A nylon pinion has to be driven by a steel gearmotor shaft that would crush it. Design the piece between them.

The shaft is 6 mm across and reaches from x -1 to 24, with a flat 0.5 deep from x 1 to its end. The pinion covers x 2.5 to 15.5. Its tooth roots lie on a 16.6 mm circle, and it needs at least 2 mm of nylon under them. Its bore will be made to suit your outside. A wall ends at x 2 and the flange of a bush begins at x 16.

The torque is 2.1 N m, reversing at every stroke, with shocks up to that value; a clutch prevents more. Pinion and shaft should come apart by hand, for repairs. Two pieces a year.

On the shaft's flat, torque bears on half its width, 1.66 mm. Over 13 mm of length, 2,080 N mm / (13 × 1.66² / 3) is about 175 MPa. Nylon fails far below that; 7075 aluminium carries it with ample reserve.

Outside I want many wide faces instead of one narrow one. Stock hexagon bar, 3/8 inch or 9.525 across flats, gives six for nothing. If all six bear, the pressure on the nylon is about 11 MPa. The hexagon's corners lie at a radius of 5.5, which leaves the pinion 2.8 mm under its teeth, less its bore's clearance.

So the part is a 13 mm length sawn from bar, drilled, and broached to the shaft's D shape with 0.03 play. The thinnest wall is 1.75. It is as long as the pinion and has 0.5 to the wall and to the bush, which hold it endwise. It needs no set screw or glue, and slides off by hand.

The part in build123d (millimetres):

```python
"""Arm sleeve. Takes the torque from the shaft's flat to a hexagon. It lies with its pinion between the wall and the bush. The brief's x is z here."""

from build123d import *

SLEEVE_AF, SLEEVE_PLAY = 9.525, 0.03
FLAT_DEPTH = 0.5
ARM_GEAR_X = (2.5, 15.5)
ARM_SHAFT_D = 6


def flatted(d):
    with BuildSketch() as s:
        Circle(d / 2)
        with Locations((d - FLAT_DEPTH, 0)):
            Rectangle(d, d, mode=Mode.SUBTRACT)
    return s.sketch


def hexagon(af):
    with BuildSketch() as s:
        RegularPolygon(af / 2, 6, major_radius=False)
    return s.sketch


start, end = ARM_GEAR_X
with BuildPart() as p:
    extrude(Plane.XY.offset(start) * hexagon(SLEEVE_AF), end - start)
    extrude(flatted(ARM_SHAFT_D + SLEEVE_PLAY), end, mode=Mode.SUBTRACT)

result = p.part
```
